- Closes the outer end of a reducer in a robot's wrist and holds its oil in, whichever way the wrist is turned.
- Mates with the reducer case: a flat face 236 mm across, with six M6 threads, 13 mm deep, every 60° on a 210 mm circle. Twelve pockets for the heads of the case's own screws break this face, 15° to each side of every thread. They are 15 mm wide and 9 mm deep, and run from 97.5 mm off the centre out through the rim.
- Datum: that face. A bearing bridge 174 mm long stands 24 mm out of it, and screw heads within a 136 mm circle stand 16 mm out.
- Takes an M16×1.5 oil plug, 10 mm long, reachable from outside.
- Sees dust, water mist and the odd knock. It carries no drive load, but its weight hangs on the end of the arm.
- Quantity: 1,500 a year.

Weight at the wrist counts, so the cover is aluminium. A round cup with draft suits a permanent mould, and only the joint face and holes need machining.

It is 44 mm high with a 12 mm top. The ceiling lies 32 mm above the joint, 8 mm clear of the bearing bridge. The rim is 24 mm wide at the joint, and the screw circle runs close to its middle, so there is face on both sides of every screw. The case's pockets break the outer part of the joint, though, so the oil is held by the band inside them: 97.5 − 93.7 = 3.8 mm wide. The joint takes sealing compound, in an unbroken bead round that band, and needs no groove.

Screw heads sit in 15 mm counterbores, 30 mm above the joint. The oil plug has a faced seat in the top, 74 mm from the centre, with a boss under it for thread length. Large radii on the outer edge take knocks. There is a shallow 8 mm blind hole in the centre. Paint covers the outside only, and leaves the screw seats and the plug's seat and thread bare.

CAD program (CadQuery, mm):

```python
"""Round cover."""

import math
import cadquery as cq


def polar(radius, angle):
    return radius * math.cos(math.radians(angle)), radius * math.sin(math.radians(angle))


def drill_point(d):
    return d / 2 / math.tan(math.radians(70))


STOCK = 3
CLEAR = {6: 6.6}
PLUG = 16
FLANGE = 236
BOLT_CIRCLE = 210
ROUND_COVER_HEIGHT = 44
ROUND_COVER_PORT, ROUND_COVER_SEAT = polar(74, 150), 30


def round_cover_casting():
    top, rim = ROUND_COVER_HEIGHT, FLANGE / 2
    profile = (
        cq.Sketch()
        .polygon([
            (0, top), (rim - 22, top), (rim - 2, top - 12), (rim, -STOCK),
            (rim - 24, -STOCK), (rim - 28, top - 12), (0, top - 12), (0, top),
        ])
    )
    for x, y, radius in [(rim - 22, top, 20), (rim - 2, top - 12, 12), (rim - 28, top - 12, 10)]:
        profile = profile.reset().vertices(cq.selectors.NearestToPointSelector((x, y, 0))).fillet(radius)
    shell = cq.Workplane("XZ").placeSketch(profile.reset()).revolve(360, (0, 0, 0), (0, 1, 0))
    boss = (
        cq.Workplane("XZ", origin=(*ROUND_COVER_PORT, top - 4))
        .polyline([(0, -13), (17, -13), (21, -6), (0, -6)])
        .close()
        .revolve(360, (0, 0, 0), (0, 1, 0))
    )
    return shell.union(boss)


# joint face
cover = round_cover_casting().cut(cq.Workplane("XY").circle(125).extrude(-4))

# screws and counterbores
cover = (
    cover.faces(">Z")
    .workplane(origin=(0, 0, ROUND_COVER_HEIGHT))
    .polarArray(BOLT_CIRCLE / 2, 0, 360, 6)
    .cboreHole(CLEAR[6], 15, ROUND_COVER_HEIGHT - ROUND_COVER_SEAT)
)

# oil port
cover = (
    cover.faces(">Z")
    .workplane(origin=(*ROUND_COVER_PORT, ROUND_COVER_HEIGHT))
    .cboreHole(PLUG, 24, 4)
)

# centre hole
centre_hole = (
    cq.Workplane("XZ", origin=(0, 0, ROUND_COVER_HEIGHT))
    .polyline([(0, 1), (4, 1), (4, -4), (0, -4 - drill_point(8))])
    .close()
    .revolve(360, (0, 0, 0), (0, 1, 0))
)

result = cover.cut(centre_hole)
```
